- Job: carries a small pneumatic gripper on a robot's tooling clamp and brings it air.
- Clamp: grips a 20 mm h9 cylinder, 23 mm long.
- Outer end: takes an M17 x 1 lock nut on a 10 mm length, and a G1/8 fitting on the axis.
- Inner end: meets the gripper body's flat face, 35 x 25 mm. From the centre of that face, M3 threads 7 mm deep lie at (±14, ±9) mm. A recess in the middle is 10 mm across and 1.5 mm deep, with a 2.5 mm air hole in its floor.
- The joint must be airtight at 8 bar and come apart for service with a hex key.
- Surroundings: plastic dust, up to 60 °C, frequent reclamping.
- Quantity: 1,500 a year.

Nearly everything here is round and on one axis, so the shank is turned from 6061-T6 bar; only the flange's 35 x 25 outline and its screw holes are cut on the mill. Clear anodising protects the clamped surface, which finishes at 19.97 mm, inside h9.

The G1/8 port sits inside the M17 stud. Between the two threads, (15.8 − 9.7) / 2 = about 3 mm of wall remains. From there a 4 mm airway runs to the body.

A 9.9 mm pilot centres the joint in the 10 mm recess. Its end holds a 5 x 1.5 O-ring in a seat that leaves 1.2 mm, a squeeze of one fifth. The air can only push the joint apart with 0.8 × π × 8² / 4 = 40 N, little for four M3 screws. The flange is 4 mm thick, so 10 mm screws reach 6 mm into the 7 mm threads.

The model, in CadQuery:

```python
"""Shank. Heights count from its outer end, on the axis; the gripper body's face lies at BODY_Z, 37 mm up."""

from math import radians, tan
import cadquery as cq

M3_CLEARANCE = 3.4
DRILL_POINT = 140
EDGE_BREAK = 0.3
M3_MOUTH = 0.1
BODY_W = 35
BODY_D = 25
EDGE_R = 2
RECESS_D, RECESS_DEPTH = 10, 1.5  # takes the shank's pilot
BOLT_X, BOLT_Y = 14, 9
SHANK_D, SHANK_L = 20 - 0.03, 23  # 20 h9 after anodising, for the clamps of end-of-arm tooling
STUD_SIZE, STUD_PITCH, STUD_L = 17, 1, 10  # M17 x 1 for a lock nut
STUD_D = STUD_SIZE - 0.1  # within 6g
RELIEF_D, RELIEF_W = 15.6, 1.5
STUD_CHAMFER = 0.6
STUD_ROOT_W, STUD_DEPTH = STUD_PITCH / 4, 0.54 * STUD_PITCH  # ISO 68 profile
FLANGE_T = 4
FLANGE_Z = STUD_L + SHANK_L
BODY_Z = FLANGE_Z + FLANGE_T
PILOT_D, PILOT_H = RECESS_D - 0.1, RECESS_DEPTH - 0.1
ORING_BORE, ORING_CORD, ORING_GLAND = 5, 1.5, 1.2  # squeezed by a fifth
ORING_SEAT_D = ORING_BORE + 2 * ORING_CORD
ORING_SEAT_Z = BODY_Z + RECESS_DEPTH - ORING_GLAND
INLET_D = 9.728
INLET_DRILL = 8.8
INLET_THREAD, INLET_DEPTH, AIRWAY_D = 8, 11, 4
BOLTS = [(x * BOLT_X, y * BOLT_Y) for x, y in ((1, 1), (-1, 1), (-1, -1), (1, -1))]


def point_length(d):
    return d / 2 / tan(radians(DRILL_POINT / 2))


def drilled(steps, mouth=EDGE_BREAK, point=True):
    """The room of a hole along -z: (diameter, depth) steps, a chamfered mouth, and the last drill's point."""
    r = steps[0][0] / 2
    outline, top = [(0, 0), (r + mouth, 0)], -mouth
    for d, depth in steps:
        outline += [(d / 2, top), (d / 2, -depth)]
        top = -depth
    outline.append((0, top - point * point_length(steps[-1][0])))
    return cq.Workplane("XZ").polyline(list(dict.fromkeys(outline))).close().revolve(360, (0, 0, 0), (0, 1, 0))


def thread_turn():
    """One turn of the stud's right-handed groove."""
    root, crest = STUD_D / 2 - STUD_DEPTH, STUD_D / 2 + 0.05
    half = STUD_ROOT_W / 2 + (crest - root) * tan(radians(30))
    path = cq.Workplane(obj=cq.Wire.makeHelix(STUD_PITCH, STUD_PITCH, STUD_D / 2))
    return (
        cq.Workplane("XZ")
        .polyline([(root, STUD_ROOT_W / 2), (root, -STUD_ROOT_W / 2), (crest, -half), (crest, half)])
        .close()
        .sweep(path, isFrenet=True)
    )


groove = thread_turn()
flange = (
    cq.Workplane("XY", origin=(0, 0, FLANGE_Z))
    .rect(BODY_W, BODY_D)
    .extrude(FLANGE_T)
    .edges("|Z")
    .fillet(EDGE_R)
    .faces("|Z")
    .edges()
    .chamfer(EDGE_BREAK)
)
top, c = BODY_Z + PILOT_H, EDGE_BREAK
turned = (
    cq.Workplane("XZ")
    .polyline([
        (0, 0), (STUD_D / 2 - STUD_CHAMFER, 0), (STUD_D / 2, STUD_CHAMFER), (STUD_D / 2, STUD_L - RELIEF_W),
        (RELIEF_D / 2, STUD_L - RELIEF_W), (RELIEF_D / 2, STUD_L), (SHANK_D / 2 - c, STUD_L), (SHANK_D / 2, STUD_L + c),
        (SHANK_D / 2, BODY_Z), (PILOT_D / 2, BODY_Z), (PILOT_D / 2, top - c), (PILOT_D / 2 - c, top), (0, top),
    ])
    .close()
    .revolve(360, (0, 0, 0), (0, 1, 0))
)
shank = flange.union(turned)
for turn in range(-1, STUD_L // STUD_PITCH - 1):
    shank = shank.cut(groove.translate((0, 0, turn * STUD_PITCH)))

inlet = drilled([(INLET_D, INLET_THREAD), (INLET_DRILL, INLET_DEPTH)])
shank = shank.cut(inlet.rotate((0, 0, 0), (1, 0, 0), 180))
airway = drilled([(ORING_SEAT_D, top - ORING_SEAT_Z), (AIRWAY_D, top)], 0)
shank = shank.cut(airway.translate((0, 0, top)))
bolt_hole = drilled([(M3_CLEARANCE, FLANGE_T)], M3_MOUTH, point=False)
for x, y in BOLTS:
    shank = shank.cut(bolt_hole.translate((x, y, BODY_Z)))

result = shank
```
